- Job: the outer part of the index finger on a child's wrist-driven hand. Its tip pinches against the thumb's.
- Datum: joint pin, x toward the tip, y away from the thumb, z out of the back.
- Fork of the inner segment: slot 9.3 mm wide, with 3.8 mm radius round the pin; cheeks rounded to 3.2 mm radius; upright stop face above the pin; below the pin a stop face that falls back 35° from upright. The joint closes by 70°.
- A bush on the pin, 4 mm across and 8.8 mm long, sits tight in this piece.
- A return spring round the bush: 5.5 mm across, 3.4 mm wide, with a 4 mm leg lying forward, 2.5 mm above the pin.
- A 0.6 mm cord enters 3.3 mm below the pin and pulls with up to 55 N. It ends in a knot behind a bead 3 mm across and 2 mm long.
- The thumb's flat meets this piece from below at (37.2, 0, −15), tilted 17° toward the thumb, with 5 N.
- Knock: 30 N at x 37, backward or sideways.
- Quantity: 150 a year, worn in sweat and sand.

The pinch point lies 15 mm below the joint, yet only one joint is asked for. Middle phalanx and fingertip are therefore one rigid piece with fixed bends: 11° in the phalanx and 30° at the tip. The very end is cut flat at the thumb's angle, so the two meet on faces rather than on points.

Sintered PA12 makes the bent shape and the hidden cord channel in one go, without a mould.

Behind, two 2.65 mm webs stand 3.5 mm apart, with the spring between them. A sideways knock pulls on one with 30 × 37 / 6.15 = 180 N. Round the 4 mm bore a 7 mm eye leaves 8 mm² net, so it sees 23 MPa of the nylon's 48. The bore is printed 0.8 mm small and reamed to 3.98 mm for a light press.

The cord bends over a 3 mm saddle and runs to a pocket 9 mm ahead of the pin. The pocket is open on the palm side, so the bead can be knotted outside and then drawn in.

The part in build123d (millimetres):

```python
"""Index end."""

import math
from bisect import bisect
from collections import namedtuple
from functools import cache
from itertools import accumulate
from build123d import *

LEAD_IN = 0.3
JOINT_RANGE = 70  # from the shoulders on the back to the bevels on the palm side
POSED_BEND = 15
Size = namedtuple("Size", "pin gap web wire turns coil arbor knuckle eye")
LARGE, SMALL = Size(13.8, 3.5, 2.65, 0.45, 6, 2.5, 4, 4.8, 3.5), Size(11.5, 2.4, 2.4, 0.35, 5, 2.25, 3.5, 4.8, 3.2)
Drops = namedtuple("Drops", "palm base joint")
PINCHING, CURLING = Drops(7.5, 6.3, 3.3), Drops(4.2, 4, 3.3)
KNUCKLE_HEADING, KNUCKLE_PITCH = -2.5, 16.7
KNUCKLE_LINE = Pos(64, -7.7, 10.5) * Rot(Z=KNUCKLE_HEADING)  # the middle and ring pins lie in line, tail to tail
Digit = namedtuple("Digit", "at turn width height back first middle tip bends size drops posed")
FINGER_BENDS = (11, 30)
THUMB_BENDS = (19, 10)  # its tip turns back, and is long enough to meet the index's
DIGITS = {
    "index": Digit((55.5, -23.5, 9), (-9.5, 10, 0), 14, 14.5, 5.5, 25.5, 25, 16, FINGER_BENDS, LARGE, PINCHING, (0, POSED_BEND)),
    "middle": Digit(KNUCKLE_LINE.position, (KNUCKLE_HEADING, 10, 0), 13.5, 13.5, 5.5, 31, 25.5, 15.5, FINGER_BENDS, LARGE, CURLING, (0, 0)),
    "ring": Digit((KNUCKLE_LINE * Pos(Y=KNUCKLE_PITCH)).position, (KNUCKLE_HEADING, 12.5, 0), 13.5, 13.5, 5.5, 23, 23, 12, FINGER_BENDS, LARGE, CURLING, (0, POSED_BEND)),
    "little": Digit((56, 26.7, 4.2), (4, 8, 0), 10.5, 11.5, 5.5, 20, 19, 10, FINGER_BENDS, SMALL, CURLING, (0, 0)),
    "thumb": Digit((22, -34, -18.5), (22, 0, 171), 13.5, 14, 5.5, 21.5, 20, 13.5, THUMB_BENDS, LARGE, PINCHING, (JOINT_RANGE, POSED_BEND)),
}
FINGERS = ("index", "middle", "ring", "little")
PINCH, PAD_FACING, PAD_OFF = {"index": 62, "thumb": 15.5}, (8, 18), 0.4
MIDDLE_TAPER = ((-0.3, 0.96), (0.25, 0.94), (0.65, 0.83), (1.04, 0.73))  # share of a middle phalanx's length, share of the digit's size
TIP_SHAPE = ((-0.2, 0.28), (0.2, 0.31), (0.8, 0.2), (1, 0))  # share of the tip's length, radius as a share of the digit's width
TIP_SET_IN, TIP_DROP = 1.5, 0.6
RELIEF_R, RELIEF_Y = 0.52, 0.39  # flats on an end segment's sides, ahead of the lobes: radius and place, as shares of the digit's width
LOBE_R = 3.2
LOBE_PLAY = 0.4
SEAM = 0.5
POCKET_W = 19
ARBOR_PRESS = 0.02
COIL_ROOM = 0.75
TONGUE_LEG = 4
SEAT_H = 1.6
CORD_D = 0.6
CHANNEL_D = 1.8
SADDLE_R, MOUTH_SLOPE, RUN_OUT = 3, 42, 1.5
WAY_R, LAY_R = SADDLE_R + CHANNEL_D / 2, SADDLE_R + CORD_D / 2  # the middles of channel and cord round a saddle
WINDOWS, END_WINDOW = (2, 1), 2.8  # room for the cord in the bevels of a first segment and of an end segment
STOP_D = 3
STOP_L = 2
STOP_AT = 9
STOP_SLOPE = 10
KNOT_L = 2.5
SIDES = (-1, 1)


def tan(degrees):
    return math.tan(math.radians(degrees))


def oval(x, y0, y1, z0, z1, n=2.3, mid=None):
    """A rounded section across X that starts at z0; n is its fullness and mid the height of its widest line."""
    mid = (z0 + z1) / 2 if mid is None else mid
    fine = []
    for k in range(721):
        s, c = math.sin(k * math.pi / 360), -math.cos(k * math.pi / 360)
        r = (abs(s) ** n + abs(c) ** n) ** (-1 / n)
        fine.append(Vector(x, (y0 + y1) / 2 + (y1 - y0) / 2 * r * s, mid + r * c * (z1 - mid if c > 0 else mid - z0)))
    return fine


def sections(rows, count=16):
    """One smooth face for each row, to be lofted."""
    faces = []
    for row in rows:
        fine = oval(*row)
        run = [0, *accumulate((b - a).length for a, b in zip(fine, fine[1:]))]
        spots = [(bisect(run, s := run[-1] * k / count) - 1, s) for k in range(count)]
        points = [fine[i] + (fine[i + 1] - fine[i]) * ((s - run[i]) / (run[i + 1] - run[i])) for i, s in spots]
        faces.append(Face(Wire([Edge.make_spline(points, periodic=True, parameters=list(range(count + 1)))])))
    return faces


def channel(path):
    """The room that a cord runs in."""
    with BuildPart() as room:
        with BuildSketch(Plane(path @ 0, z_dir=path % 0)):
            Circle(CHANNEL_D / 2)
        sweep(path=path)
    return room.part


def first_place(name):
    heading, droop, roll = DIGITS[name].turn
    return Pos(DIGITS[name].at) * Rot(Z=heading) * Rot(Y=droop) * Rot(X=roll)


def base_place(name):
    """The palm's tongue for that digit."""
    return first_place(name) * Rot(Y=-DIGITS[name].posed[0])


def spot(place, x=0, y=0, z=0):
    return (place * Pos(x, y, z)).position


def pinch_place(name):
    """The end segment of index or thumb in the pinch."""
    return base_place(name) * Rot(Y=PINCH[name]) * Pos(DIGITS[name].first, 0, 0)


def phalanx_z(name, x):
    """The middle of an end segment's section."""
    d = DIGITS[name]
    return d.back - 0.48 * d.height - x * tan(d.bends[0])


def tip_place(name):
    """A fingertip's root on its end segment, with x along the tip."""
    root = DIGITS[name].middle - TIP_SET_IN
    return Pos(root, 0, phalanx_z(name, root) - TIP_DROP) * Rot(Y=DIGITS[name].bends[1])


def pad_place(name):
    """The face on which the pinch closes, on that end segment, with x from the thumb into the index."""
    end = spot(pinch_place("index") * tip_place("index"), DIGITS["index"].tip, 0, -PAD_OFF)
    return pinch_place(name).inverse() * Pos(end) * Rot(Z=PAD_FACING[0]) * Rot(Y=-PAD_FACING[1])


def tongue_width(size):
    return size.gap + 2 * size.web


def tongue_radius(size, lean):
    return size.knuckle if lean else size.eye


Saddle = namedtuple("Saddle", "centre side")


def sloped(slope):
    return Vector(1, 0, 0).rotate(Axis.Y, -slope)


def saddle_at(x, z, side):
    """The saddle that holds a level cord at x, z."""
    return Saddle(Vector(x, 0, z - side * LAY_R), side)


def on_saddle(saddle, slope, radius=WAY_R):
    return saddle.centre + sloped(slope + 90) * saddle.side * radius


def set_back(drop, side):
    """How far from its pin a saddle lies, so that the bevel leaves all of it that the cord uses."""
    lip = on_saddle(saddle_at(0, -drop, side), MOUTH_SLOPE if side > 0 else -5, SADDLE_R)
    return -lip.Z * tan(JOINT_RANGE / 2) - lip.X


def slope_between(a, b, radius=WAY_R):
    span = b.centre - a.centre
    return math.degrees(math.atan2(span.Z, span.X) + math.asin((b.side - a.side) * radius / span.length))


def way_over(saddles, start, end, before=RUN_OUT, after=RUN_OUT):
    """A channel's middle: in at the slope start, round each saddle, and out at the slope end."""
    slopes = [start, *(slope_between(a, b) for a, b in zip(saddles, saddles[1:])), end]
    edges, last = [], on_saddle(saddles[0], start) - sloped(start) * before
    for saddle, a, b in zip(saddles, slopes, slopes[1:]):
        arc = Edge.make_three_point_arc(*(on_saddle(saddle, slope) for slope in (a, (a + b) / 2, b)))
        edges, last = [*edges, Edge.make_line(last, arc @ 0), arc], arc @ 1
    return Wire([*edges, Edge.make_line(last, last + sloped(end) * after)])


def digit_saddles(name):
    """The palm's saddle, the first segment's two and the end segment's, each in its own frame."""
    d = DIGITS[name]
    (palm, base, joint), palm_side, base_side = d.drops, -1 if name in FINGERS else 1, -1 if d.drops == PINCHING else 1
    return (saddle_at(-set_back(palm, palm_side), -palm, palm_side), saddle_at(WINDOWS[0] + set_back(base, base_side), -base, base_side),
            saddle_at(d.first - WINDOWS[1] - set_back(joint, 1), -joint, 1), saddle_at(set_back(joint, 1), -joint, 1))


def end_path(name):
    saddle = digit_saddles(name)[-1]
    return way_over([saddle], MOUTH_SLOPE, -STOP_SLOPE, after=STOP_AT - saddle.centre.X)


@cache
def tongue_cut(size, lean, reach, stock):
    """What is taken from the palm or an end segment (lying toward -x) to leave a tongue of two webs, its two stops and the spring's room."""
    wedge, width = tan(JOINT_RANGE / 2), tongue_width(size)
    with BuildPart() as cut:
        with BuildSketch(Plane.XZ):
            Polygon((0, 0), (-reach * wedge, -reach), (14, -reach), (14, 12), (12 * tan(lean), 12), align=None)
        extrude(amount=POCKET_W / 2, both=True)
        with BuildPart(mode=Mode.SUBTRACT) as webs:
            with GridLocations(0, size.gap + size.web, 1, 2):
                Cylinder(tongue_radius(size, lean), size.web, rotation=(90, 0, 180))
            rims = webs.edges().filter_by(GeomType.CIRCLE).sort_by(Axis.Y)
            chamfer([rims[0], rims[-1]], LEAD_IN)
        for side in (1, -1):  # room for the fork's lobes
            with BuildSketch(Plane.XZ.offset(side * width / 2)):
                Circle(LOBE_R + LOBE_PLAY)
                Polygon((-SEAM, 0), (1, 0), (1 + 12 * tan(lean), 12), (12 * tan(lean) - SEAM, 12), align=None)
            extrude(amount=side * (POCKET_W - width) / 2)
        with BuildSketch(Plane.XZ):
            Circle(size.coil + COIL_ROOM)
            with Locations((0, size.coil + size.wire / 2)):
                Rectangle(TONGUE_LEG + 1, SEAT_H, align=Align.MAX)
        extrude(amount=size.gap / 2, both=True)
        Cylinder((size.arbor - ARBOR_PRESS - stock) / 2, width + 1, rotation=(90, 0, 0))
    return cut.part


stock = 0
name = "index"
stock = stock

d = DIGITS[name]

def row(x, size):
    z = phalanx_z(name, x)
    return x, -size * d.width / 2, size * d.width / 2, z - size * d.height / 2, z + size * d.height / 2

with BuildPart() as segment:
    loft(sections([row(share * d.middle, size) for share, size in MIDDLE_TAPER]))
    fillet(segment.faces().sort_by(Axis.X)[-1].edges(), d.width * 0.2)
    with BuildPart(mode=Mode.PRIVATE) as tip:
        with BuildSketch():
            with BuildLine():
                side = Spline([(x * d.tip, r * d.width) for x, r in TIP_SHAPE], tangents=((1, 0.1), (0, -1)))
                Polyline(side @ 1, ((side @ 0).X, 0), side @ 0)
            make_face()
        revolve(axis=Axis.X)
    with Locations(tip_place(name)):
        add(tip.part)
    if name in PINCH:
        with Locations(pad_place(name)):
            Box(4, 10, 20, align=(Align.MAX if name == "index" else Align.MIN, Align.CENTER, Align.CENTER), mode=Mode.SUBTRACT)
    with Locations(Rot(Z=180)):
        add(tongue_cut(d.size, 0, 16, stock), mode=Mode.SUBTRACT)
    for side in SIDES:
        with BuildSketch(Plane.XZ.offset(side * RELIEF_Y * d.width)):
            with Locations((0, LOBE_R + 2 * LOBE_PLAY)):
                SlotOverall(20, 2 * RELIEF_R * d.width, rotation=90, align=(Align.MAX, Align.CENTER))
        extrude(amount=side * 3, mode=Mode.SUBTRACT)
    add(channel(end_path(name)), mode=Mode.SUBTRACT)
    Box(END_WINDOW, d.size.gap, d.height, align=(Align.MIN, Align.CENTER, Align.MAX), mode=Mode.SUBTRACT)
    with BuildSketch(Plane.YZ.offset(STOP_AT)):
        with Locations((0, -d.drops.joint - 5)):
            SlotCenterToCenter(10, STOP_D + 0.4, rotation=90)
    extrude(amount=STOP_L + KNOT_L, mode=Mode.SUBTRACT)

result = segment.part
```
